Pilots change a drone's battery through a hinged door in its tail, which must open by hand to 105 degrees, stay where it is left, and let air through without a gap wider than 3 mm. From the hinge axis, the closing seat runs through points 4 mm forward and 6 below, 15.5 and 15, and 20 and 60; the hinge ears are 55.6 mm apart inside and take M2 screws in 3 mm bushes, with a 3 mm bore, 1.5 mm cord rubber ring at each end that should be squeezed to 1.2 mm. Two turn buttons pivot 36 mm either side of centre and 52.5 mm below the axis, reach 9.4 mm, and pass as close as 2.1 mm outside the seat; the strapped battery puts no load on the door, and 50 are made a year.

The hinge has to hold by friction, the lower corners have to take the buttons, and the rest should be open to air.

The body is 55 mm wide, leaving 0.3 mm to each ear. The knuckle's ends are cut back another 0.9 mm, which makes up the 1.2 mm room, so the 1.5 mm ring is squeezed by a fifth. M2 inserts in the knuckle take the hinge screws.

A 2 mm flange runs along the seat and spreads up to 35 mm from the centre, where the buttons swing over it with only about 0.1 mm to spare at the top of their swing. Raised shoulders beside the body give a shut button something to lean on.

Twelve slots, 2.1 mm wide at 4.3 mm pitch and 48 mm high, let the air through and leave 2.2 mm fins. I print the door in PETG, standing on its foot rail with a brim. The fins then grow upright and need no support.

The part in CadQuery (millimetres):

```python
"""Door. Built shut, in the drone's axes: x = 0 is the centre, +y forward, z up; the hinge axis is at y = -114.5, z = 86."""

import math
import cadquery as cq

FLOOR_Z = 26
DOOR_PIVOT = (-114.5, 86)
DOOR_SEAT = [(-110.5, 80), (-99, 71), (-94.5, FLOOR_Z)]
DOOR_FACE = [(-103.5, 61), (-101.5, FLOOR_Z)]
DOOR_HALF, KNUCKLE_R, FLANGE_T = 27.5, 3.5, 2
DOOR_SLOTS, DOOR_PITCH, DOOR_SLOT_W = 12, 4.3, 2.1
DOOR_ROOM = 1.2
DOOR_GAP = 0.3
DOOR_SEAT_X = DOOR_HALF + DOOR_GAP - DOOR_ROOM
DOOR_FLANGE = [(30, 20), (30, 27), (32, 31), (32, 37), (35, 40.5), (35, 46), (34.5, 71), (31.5, 81)]  # seen from behind


def both_halves(half):
    """A whole outline from its right half."""
    return half + [(-x, y) for x, y in reversed(half) if x]


def door_tangent():
    """Where the door's upper face leaves its knuckle, in side view."""
    dy, dz = DOOR_FACE[0][0] - DOOR_PIVOT[0], DOOR_FACE[0][1] - DOOR_PIVOT[1]
    angle = math.atan2(dz, dy) - math.acos(KNUCKLE_R / math.hypot(dy, dz))
    return (DOOR_PIVOT[0] + KNUCKLE_R * math.cos(angle), DOOR_PIVOT[1] + KNUCKLE_R * math.sin(angle))


top, knee, foot = DOOR_SEAT
flange = [(top[0] - 1.6, top[1] - 1.4), (knee[0] - FLANGE_T, knee[1] - 1), (foot[0] - FLANGE_T, FLOOR_Z)]
bulge = [(top[0] - 2.4, top[1] - 3.2), DOOR_FACE[0], DOOR_FACE[1]]
low = [(flange[0][0] + 0.4, flange[0][1]), (flange[1][0] + 1.5, DOOR_FACE[0][1]), (flange[2][0] + 0.4, FLOOR_Z)]

part = (
    cq.Workplane("YZ")
    .polyline([door_tangent(), *DOOR_FACE, foot, knee, top, (DOOR_PIVOT[0] + KNUCKLE_R, DOOR_PIVOT[1])])
    .threePointArc((DOOR_PIVOT[0], DOOR_PIVOT[1] + KNUCKLE_R), door_tangent())
    .close()
    .extrude(DOOR_HALF, both=True)
)

rim = (
    cq.Workplane("YZ")
    .polyline([*DOOR_SEAT, *reversed(flange)])
    .close()
    .extrude(40, both=True)
    .intersect(cq.Workplane("XZ", origin=(0, -80, 0)).polyline(both_halves(DOOR_FLANGE)).close().extrude(50))
)
part = part.union(rim)

shoulders = [
    cq.Wire.makePolygon([cq.Vector(x, y, z) for y, z in (*outer, foot, knee, top)], close=True)
    for x, outer in ((DOOR_HALF, bulge), (DOOR_HALF + 2.5, low))
]
shoulder = cq.Solid.makeLoft(shoulders, True)
part = part.union(cq.Workplane(obj=shoulder)).union(cq.Workplane(obj=shoulder.mirror("YZ")))

slot = (
    cq.Workplane("XZ", origin=(0, -90, 0))
    .moveTo(-DOOR_SLOT_W / 2, 30)
    .lineTo(DOOR_SLOT_W / 2, 30)
    .lineTo(DOOR_SLOT_W / 2, 77)
    .threePointArc((0, 77 + DOOR_SLOT_W / 2), (-DOOR_SLOT_W / 2, 77))
    .close()
    .extrude(30)
    .val()
)
part = part.cut(cq.Workplane("XY").rarray(DOOR_PITCH, 1, DOOR_SLOTS, 1).eachpoint(lambda loc: slot.moved(loc)))

# the slots run out as grooves over the foot rail
grooves = (
    cq.Workplane("XZ", origin=(0, -98, FLOOR_Z + 2))
    .rarray(DOOR_PITCH, 1, DOOR_SLOTS, 1)
    .rect(DOOR_SLOT_W, 4)
    .extrude(10)
)
part = part.cut(grooves)

bore = (
    cq.Workplane("YZ", origin=(DOOR_HALF, *DOOR_PIVOT))
    .circle(1.5)
    .extrude(-6.5)
    .union(
        cq.Workplane("YZ", origin=(DOOR_SEAT_X, *DOOR_PIVOT))
        .circle(KNUCKLE_R + 0.2)
        .extrude(DOOR_HALF - DOOR_SEAT_X)
    )
)
part = part.cut(bore).cut(bore.mirror("YZ"))

result = part
```
